Fuel enters our pump's bucket through its floor and must not run out again when the pump stops. Design the moving part of that check valve.

Datum: the top of the bucket's floor, on the valve's axis. The floor is flat acetal, 2 mm thick, with a 3.5 mm hole in the middle and six 3.2 mm holes on a 5 mm radius. The tank's own floor lies 4.5 mm below the datum. Overhead, a round chamber of 18.4 mm bore surrounds the valve, and a tube reaches in from one side as far as the valve's axis, 3.3 mm above the datum.

With the bucket empty, no more than 5 mm of petrol above the datum may be needed to open it. Shut, it holds back up to about 110 mm of petrol. It works in any petrol blend from -40 to 70 °C, for the car's life, and nobody can reach it. Yearly need: 100,000.

So little head opens this valve that a spring is out of the question; weight alone has to close it. I make it a free disc of moulded FKM, which seals on a plain moulded floor and stands petrol. Ordinary FKM turns stiff at about -20 °C, and a stiff lip under so light a load no longer beds down on the floor. The order must therefore name a low-temperature grade that is still rubbery at -40 °C and is rated for petrol with alcohol.

The disc is 16.6 mm across, which leaves 0.9 mm to the chamber's wall. It touches the floor only with a narrow lip between 7.4 and 8.3 mm radius, outside the holes, which end at 6.6 mm. It weighs about 0.43 g, so some 3 mm of petrol lifts it.

A 3 mm stem hangs loosely in the middle hole and keeps the disc centred. It ends 3.5 mm below the datum, 1 mm clear of the tank floor. A low hub on top, 1.6 mm high, meets the tube after 1.7 mm of lift, when the stem is still 1.8 mm deep in its hole. The mould parts at the rim's upper edge, away from the lip.

The model, in CadQuery:

```python
"""Floor valve."""

import cadquery as cq

WALL = 2
POPPET_HOLE = 3.5
POPPET_H = 1.6

r = POPPET_HOLE / 2 - 0.25
poppet = (
    cq.Workplane("XZ")
    .polyline([
        (0, -WALL - 1.5),
        (r - 0.4, -WALL - 1.5),
        (r, -WALL - 1),
        (r, 0.3),
        (7, 0.3),
        (7.4, 0),
        (8.3, 0),
        (8.3, 1.1),
        (3, 1.2),
        (2.5, POPPET_H),
        (0, POPPET_H),
    ])
    .close()
    .revolve(360, (0, 0, 0), (0, 1, 0))
)

result = poppet
```
